On a servo motor's moulded rear cover, the encoder lead needs a holder that turns its wires down into the cover and takes a 30 N pull forward. The cover's wall is only about 1.7 mm thick with electronics right beneath, so don't count on threads in it.

Datum: the motor's axis and the front edge of the cover's window, which is 12.4 mm wide and 6.6 mm long. The cover's top is at 19.5 mm, flat on one side of the middle and round on the other, with 0.5° of draft; it ends 10.4 mm behind the datum. The 6 mm lead runs forward at 23.7 mm height in a rubber grommet of 4.2 mm radius. Behind the grommet, a crimp ring 10.8 mm wide lies 6.4 to 7.9 mm ahead of the datum.

Nothing may rise above 35 mm. The foot is bedded in sealant, and must keep out water jets, as the motor is rated IP55. Make 20,000 a year.

With no screws allowed, the pull must go into the window's edge. Two tongues, each 1 mm thick and 4 mm long, drop through the window and bear on its front edge after about 0.15 mm. Each takes 15 N on 4 mm², under 4 MPa in shear. Thicker ribs above them join the side walls and rest on the cover; the sealant then only has to seal and hold the holder down.

The body is a hollow wedge, 19.4 mm long and 14.8 mm wide at its foot, with 1.3 mm walls. It rises to 30.8 mm over the lead and falls to 25.8 mm behind the window, where only loose wires need room. Its upper front corners are cut off at a slant.

The front mouth fits the grommet and sits 0.1 mm low, to press it on the cover. It is narrower than the crimp ring. PBT-GF30 V0 is the material; with 2° of draft and everything open downward, it moulds without slides.

The part in build123d (millimetres):

```python
"""Encoder lead holder, as it sits on the cover.

y is the height over the motor's axis. z points forward, from the holder's front end, 11.1 mm ahead of the window's front edge.
Sizes named ..._AT or ..._FROM are depths behind the motor's mounting face, and so is BODY, the cover's rear end.
"""

import math
from functools import cache
from build123d import *

SIDE = 40  # the motor's width; its section, like the cover's, is a circle with two opposite square corners
CORNER = 3
COVER_AT = 102
BODY = 135
DRAFT = 1
LONG_DRAFT = 0.5
COVER_SIDE = 39.4
COVER_WINDOW = 12.4
COVER_WINDOW_FROM = 124.6
HOLDER_WALL, HOLDER_DRAFT, HOLDER_CORNER, HOLDER_FOOT = 1.3, 2, 2, 17
ENCODER_HOLDER_AT, ENCODER_HOLDER_WIDE = 113.5, 14.8
ENCODER_HOLDER_TOP = [(0, 30.8), (7.8, 29.5), (12.5, 29.5), (19.4, 25.8)]
TONGUE, TONGUE_LONG, TONGUES_APART = 1, 4, COVER_WINDOW - 2.4
SHOULDER_FACET = [(7, 29.5, -7.8), (1.8, 30.8, 0), (7, 26, 0)]  # the wedge narrows over its lead
ENCODER_LEAD = 6
ENCODER_LEAD_Y = 23.7
GROMMET_WALL = 1.2
GROMMET_NOSE = 2


def tan(degrees):
    return math.tan(math.radians(degrees))


def housing_section(side, depth=0):
    with BuildSketch() as flat:
        Circle(side / 2)
        with PolarLocations(0, 2):
            Rectangle(side / 2, side / 2, align=(Align.MIN, Align.MIN))
        fillet([v for v in flat.vertices() if abs(v.X * v.Y) > side], CORNER)
    return Plane.XY.offset(-depth) * flat.sketch


COVER = BODY - COVER_AT


def holder_prism(wide, long, inset):
    with BuildPart() as prism:
        with BuildSketch(Plane.XZ.offset(-HOLDER_FOOT)):
            with Locations((0, -long / 2)):
                RectangleRounded(wide - 2 * inset, long - 2 * inset, HOLDER_CORNER - inset / 2)
        extrude(amount=-HOLDER_FOOT, taper=HOLDER_DRAFT)
    return prism.part


def holder_shape(wide, top, inset=0):
    """A drafted block under the roof line top, smaller all round by inset."""
    long = top[-1][0]
    with BuildPart() as shape:
        with BuildSketch(Plane.YZ):
            Polygon((0, 5), (top[0][1], 5), *[(y, -depth) for depth, y in top], (top[-1][1], -long - 5), (0, -long - 5), align=None)
            if inset:
                offset(amount=-inset, kind=Kind.INTERSECTION)
        extrude(amount=wide, both=True)
        add(holder_prism(wide, long, inset), mode=Mode.INTERSECT)
    return shape.part


def arch(lead, height, depth, ear=0):
    """The grommet's section round its lead."""
    r = lead / 2 + GROMMET_WALL
    with BuildSketch(Plane.XY.offset(-depth)) as flat:
        with Locations((0, height)):
            Circle(r)
        for half in {r, r + ear}:
            foot = half + (height - HOLDER_FOOT) * tan(3)
            Polygon((-foot, HOLDER_FOOT), (foot, HOLDER_FOOT), (half, height), (-half, height), align=None)
    return flat.sketch


def lead_way(lead, height, ahead=GROMMET_NOSE):
    with BuildPart() as way:
        extrude(arch(lead, height, -ahead), amount=ahead + HOLDER_WALL + 0.6, dir=(0, 0, -1))
    return way.part


@cache
def encoder_seat():
    with BuildPart() as seat:
        extrude(housing_section(COVER_SIDE, COVER_AT - ENCODER_HOLDER_AT), amount=-2 * COVER, taper=LONG_DRAFT)
    return seat.part


def encoder_wedge(inset=0):
    with BuildPart() as wedge:
        add(holder_shape(ENCODER_HOLDER_WIDE, ENCODER_HOLDER_TOP, inset))
        for side in (-1, 1):
            a, b, c = (Vector(side * x, y, z) for x, y, z in SHOULDER_FACET)
            split(bisect_by=Plane(a, z_dir=(c - a).cross(b - a) * -side).offset(-inset), keep=Keep.BOTTOM)
    return wedge.part


def encoder_holder_ribs(thick):
    """One inside each side wall, in line with the cover's window."""
    with BuildPart() as ribs:
        with BuildSketch(Plane.XZ.offset(-HOLDER_FOOT)):
            with Locations(*[(side * (TONGUES_APART + thick) / 2, ENCODER_HOLDER_AT - COVER_WINDOW_FROM - 0.2 - TONGUE_LONG / 2) for side in (-1, 1)]):
                RectangleRounded(thick, TONGUE_LONG, 0.4)
        extrude(amount=-SIDE / 2, taper=-DRAFT)
        add(encoder_wedge(HOLDER_WALL / 2), mode=Mode.INTERSECT)
    return ribs.part


@cache
def make_encoder_lead_holder():
    with BuildPart() as holder:
        add(encoder_wedge())
        add(encoder_wedge(HOLDER_WALL), mode=Mode.SUBTRACT)
        add(lead_way(ENCODER_LEAD, ENCODER_LEAD_Y - 0.1), mode=Mode.SUBTRACT)
        add(encoder_holder_ribs(3 * TONGUE))
        add(encoder_seat(), mode=Mode.SUBTRACT)
        add(encoder_holder_ribs(TONGUE))  # tongues that reach into the window and take the lead's pull
    return holder.part


result = make_encoder_lead_holder()
```
